A toy pickup needs a bright radiator grille on its nose. It is a trim piece, seen from close by and touched by children.

1. It sits on a flat plastic face 1.6 mm thick, which has two holes of 2.3 mm, 65 mm apart on a level line. Take the point midway between them as the datum.
2. The headlamps begin 41 mm to each side. The bumper's top is 12.5 mm below, and the bonnet's curve starts about 14 mm above.
3. The bumper stands 21 mm ahead of the face and takes the knocks. The grille sees only fingers and light blows.
4. It can be fixed from inside the body by 2 x 6 mm tapping screws, with nothing showing in front.
5. It must look like metal, with openings between bars, and have no sharp edges.
6. We need 60,000 a year.

The look matters most here, and the load is small. I mould a shallow ABS cap and paint it silver, since ABS takes paint well.

The cap is 76 x 22 mm and 6 mm deep, which leaves 3 mm to each headlamp. Its wall is 1.5 mm, its sides lean in by 5 degrees and its front edge is rounded by 2 mm, so fingers meet no corner there.

Eight slots, four on each side of a middle bar, go right through the front. They are 2.4 mm wide at a pitch of 4.4, so the bars between them are 2 mm. They run straight along the mould's opening and need no slides. Their front rims are rounded by 0.3 mm, because square rims would miss the need for no sharp edges. The 2 mm bars keep a flat of 1.4 mm. The mould's front half forms the slots, so the rounded rims draw freely and any flash lies behind.

Two bosses stand behind the front at ±32.5 mm, in line with the holes. Tapping screws enter them from inside the body, in blind holes that stop 1 mm short of the front face. The slots end 2 mm before the bosses, so the screws pull on solid wall.

CAD program (FreeCAD, mm):

```python
"""Grille."""

import math
import FreeCAD as App
import Part
from FreeCAD import Vector

WALL = 1.5
DRAFT = 1
PILOT = 1.6
BOSS = 4.4
GRILLE = (76, 22, 6)
GRILLE_SCREW_Y = 32.5
GRILLE_BARS = 4


def rect(w, h, r, z):
    x, y = w / 2 - r, h / 2 - r
    corners = [(x, y, 0), (-x, y, 90), (-x, -y, 180), (x, -y, 270)]
    arcs = [Part.makeCircle(r, Vector(cx, cy, z), Vector(0, 0, 1), a, a + 90) for cx, cy, a in corners]
    edges = []
    for arc, following in zip(arcs, arcs[1:] + arcs[:1]):
        start = arc.valueAt(arc.LastParameter)
        end = following.valueAt(following.FirstParameter)
        edges += [arc, Part.makeLine(start, end)]
    return Part.Wire(edges)


def stadium(x0, x1, y, width, z):
    r = width / 2
    up = Vector(0, 0, 1)
    return Part.Face(Part.Wire([
        Part.makeCircle(r, Vector(x1, y, z), up, -90, 90),
        Part.makeLine(Vector(x1, y + r, z), Vector(x0, y + r, z)),
        Part.makeCircle(r, Vector(x0, y, z), up, 90, 270),
        Part.makeLine(Vector(x0, y - r, z), Vector(x1, y - r, z)),
    ]))


def pegs(points, d, z0, z1, draft=DRAFT):
    """Round pegs, d across at z0 and drafted toward z1."""
    h = abs(z1 - z0)
    tip = d / 2 - h * math.tan(math.radians(draft))
    return [Part.makeCone(d / 2, tip, h, Vector(x, y, z0), Vector(0, 0, z1 - z0)) for x, y in points]


def pilots(points, z0, z1):
    """Cored holes for the tapping screws, open at z0."""
    return pegs(points, PILOT + 0.05, z0, z1, 0.6)


def facing(size, t):
    """A shallow cap that stands on the face at z = 0, t inside its skin."""
    w, h, depth = size
    w, h, top = w - 2 * t, h - 2 * t, depth - t
    lean = top * math.tan(math.radians(5))
    solid = Part.makeLoft([
        rect(w, h, 4 - t, 0),
        rect(w - 2 * lean, h - 2 * lean, 4 - t - lean, top),
    ], True, True)
    rim = [e for e in solid.Edges if abs(e.CenterOfMass.z - top) < 1e-4]
    return solid.makeFillet(2 - t, rim)


def make_grille():
    w, h, depth = GRILLE
    screws = [(-GRILLE_SCREW_Y, 0), (GRILLE_SCREW_Y, 0)]
    grille = facing(GRILLE, 0).cut(facing(GRILLE, WALL))
    slots = []
    for k in range(GRILLE_BARS):
        y = (k - (GRILLE_BARS - 1) / 2) * 4.4
        for s in (-1, 1):
            x0, x1 = sorted((s * 2.6, s * (GRILLE_SCREW_Y - 5.5)))
            slot = stadium(x0, x1, y, 2.4, depth - WALL - 0.1)
            slots.append(slot.extrude(Vector(0, 0, WALL + 0.2)))
    grille = grille.cut(slots).Solids[0]
    front = max(grille.Faces, key=lambda f: f.CenterOfMass.z)
    outline = front.OuterWire
    rims = [e for wire in front.Wires if not wire.isSame(outline) for e in wire.Edges]
    grille = grille.makeFillet(0.3, rims)  # fingers touch the slots' front rims
    grille = grille.fuse(pegs(screws, BOSS + 0.2, depth - 1, 0)).removeSplitter()
    return grille.cut(pilots(screws, 0, depth - 1))


result = make_grille()
Part.show(result)
```
